Design the barrel of a toy's hand pump, with its connection to the tank. Children should see the piston move. The pump axis is z.

The piston is 11.4 mm across, with a rubber ring of 2.65 mm cord in a 7.5 mm groove. Its foot travels from z = −5 up by 70 mm; a hollow in it adds 0.36 cm³. Slow pumping must stall at about 2.6 bar, with no relief valve.

The tank's duct runs along +x at z = −23.5. Its mouth is at x = 8.5, bored 15.8 mm, then 15.0 mm from 6.4 mm further in until x = 19. Two windows, 7.4 mm wide, pierce it above and below, 2.6 to 5 mm inside the mouth. A sprung 5 mm rubber ball in the duct is the outlet valve; shut, its centre is at x = 9.6.

A cap covers the top at z = 74. It has a 15.06 mm bore and two opposite 4.7 mm windows at z = 69.5. A 15.1 mm clip holds the barrel at z = 54 to 65. It slides on from above before the cap, and two grooves in it at ±y, 5 mm wide and 16.3 mm across, pass the cap's catches. Peak 4.5 bar; 50,000 a year.

Clear polycarbonate shows the piston and is tough enough for snaps, so barrel and elbow are one moulding with no joint to leak.

The bore is 11.7 mm at z = 0 and widens by 0.3° per side upward, so that its polished core draws out. The ring is squeezed 21% at the bottom, where pressure peaks, and 7% at the top. The bore runs on to z = −29.7. That leaves about 3 cm³ below the piston against 8 cm³ swept, a ratio of 3.6, and pumping stalls at 2.6 bar.

The elbow's spigot has a groove for a 12 × 1.8 mm O-ring. Air pushes it out with 0.45 × 177 mm² = 80 N. Two barbs, 7 mm wide, catch 0.47 mm deep in the duct's windows and bear about 12 MPa. Inside, at its root, a 90° cone round a 2.4 mm hole seats the ball, and three ribs guide it. Two low bumps near the top hold the cap.

The model, in FreeCAD:

```python
"""Pump barrel. Barrel and elbow in one moulding. The elbow's spigot snaps into the tank's duct behind an O-ring, and holds the check valve's seat"""

import FreeCAD as App
import Part
from FreeCAD import Vector
import math

DRAFT = 1
SLOPE, POLISHED_SLOPE = (math.tan(math.radians(a)) for a in (DRAFT, 0.3))  # the last is the draft of the polished bore
BUMP_D, BUMP_HEIGHT = 4.6, 0.55  # two bumps on the barrel snap into the round windows of its cap
DUCT_Z, DUCT_D, DUCT_BORE, DUCT_X = -23.5, 19, 15, (-37, 6)
PUMP_X = -45.5  # this and DUCT_X are counted from the tank's axis; the model stands on the pump's
PUMP_BORE = 11.7
PUMP_D = 15
PUMP_FLOOR, PUMP_CAP, CAP_ROOF, PUMP_BUMP_Z = -29.7, (65, 76), 2, 69.5
FOOT_SPIGOT, FOOT_BORE, FOOT_SEAL, FOOT_GROOVE = 19, 9.7, (12, 1.8), (15.2, 17.6)  # from the pump's axis
FOOT_NECK, FOOT_CATCH, FOOT_BARB = 15.8, (2.6, 5), 7  # the duct's wider mouth, its two windows, and the barbs' width
BALL_D = 5
SEAT_APEX = 6.1
SEAT_BORE = 2.4


def profile(*points):
    """A half section (radius, height) to revolve about z."""
    corners = [Vector(x, 0, z) for x, z in points]
    return Part.Face(Part.makePolygon(corners + corners[:1]))


def turned(*points):
    return profile(*points).revolve(Vector(0, 0, 0), Vector(0, 0, 1), 360)


def bump(r):
    """On a barrel of radius r, toward +y: a square catch above z = 0 and a ramp below."""
    stud = Part.makeCone(BUMP_D / 2, BUMP_D / 2 - 2 * SLOPE, 2, Vector(0, r - 0.8, 0), Vector(0, 1, 0))
    return stud.common(turned((r - 0.4, -BUMP_D / 2 - 0.2), (r + BUMP_HEIGHT, 0.3), (r + BUMP_HEIGHT, BUMP_D), (r - 0.4, BUMP_D)))


PUMP_TOP, FOOT_SHOULDER = PUMP_CAP[1] - CAP_ROOF, DUCT_X[0] - PUMP_X
FOOT = App.Placement(Vector(0, 0, DUCT_Z), App.Rotation(Vector(0, 1, 0), 90))


def pump_r(z):
    """The polished bore, which widens toward the top."""
    return PUMP_BORE / 2 + z * POLISHED_SLOPE


def pump_bore():
    """With a lead-in of 16 degrees for the seal."""
    return turned((0, PUMP_FLOOR), (pump_r(PUMP_FLOOR), PUMP_FLOOR), (pump_r(PUMP_TOP - 1.4), PUMP_TOP - 1.4), (pump_r(PUMP_TOP) + 0.4, PUMP_TOP), (0, PUMP_TOP))


def rib_section(x0, x1, y, z):
    return Part.makePolygon([Vector(x0, -y, z), Vector(x1, -y, z), Vector(x1, y, z), Vector(x0, y, z), Vector(x0, -y, z)])


r, shoulder, neck, spigot, root = PUMP_D / 2, FOOT_SHOULDER, FOOT_NECK / 2 - 0.08, DUCT_BORE / 2 - 0.08, FOOT_SEAL[0] / 2 + 0.05
catch, floor, cage = shoulder + FOOT_CATCH[0] + 0.1, SEAT_APEX + BALL_D / 2, BALL_D / 2 + 0.15

barbs = turned((neck - 1, catch), (neck + 0.55, catch), (neck + 0.55, catch + 0.5), (neck, catch + 2), (neck - 1, catch + 2))
barbs = barbs.common(Part.makeBox(2 * DUCT_D, FOOT_BARB, 2 * DUCT_D, Vector(-DUCT_D, -FOOT_BARB / 2, -DUCT_D)))

barrel = turned((0, PUMP_FLOOR - 2.2), (r - 2, PUMP_FLOOR - 1.8), (r, PUMP_FLOOR + 0.2), (r, PUMP_TOP), (0, PUMP_TOP))
stud = bump(r).rotated(Vector(0, 0, 0), Vector(0, 1, 0), 180).translated(Vector(0, 0, PUMP_BUMP_Z))
barrel = barrel.fuse([stud, stud.rotated(Vector(0, 0, 0), Vector(0, 0, 1), 180)])

foot = turned((0, 0), (7, 0), (10, 5), (10, shoulder), (neck, shoulder), (neck, catch + 2.4), (spigot, catch + 3.4), (spigot, FOOT_GROOVE[0]), (root, FOOT_GROOVE[0]),
              (root, FOOT_GROOVE[1]), (spigot, FOOT_GROOVE[1]), (spigot, FOOT_SPIGOT - 0.4), (spigot - 0.4, FOOT_SPIGOT), (0, FOOT_SPIGOT))
foot = foot.fuse(barbs)
seat = turned((0, 0), (SEAT_BORE / 2, 0), (SEAT_BORE / 2, SEAT_APEX + SEAT_BORE / 2), (BALL_D / 2, floor), (FOOT_BORE / 2 - 0.2, floor), (FOOT_BORE / 2, FOOT_SPIGOT),
              (0, FOOT_SPIGOT))
barrel = barrel.fuse(foot.transformed(FOOT.toMatrix())).removeSplitter()
barrel = barrel.cut(seat.transformed(FOOT.toMatrix()))

inset = BALL_D * SLOPE
rib = Part.makeLoft([rib_section(cage, cage + 2.6, 0.7, floor),
                     rib_section(cage + inset, cage + 2.6 - inset, 0.7 - inset, floor + BALL_D)], True, True)
ribs = [rib.rotated(Vector(0, 0, 0), Vector(0, 0, 1), angle).transformed(FOOT.toMatrix()) for angle in (0, 120, 240)]
barrel = barrel.fuse(ribs)  # three ribs guide the ball
barrel = barrel.cut(pump_bore()).removeSplitter()

result = barrel
Part.show(result)
```
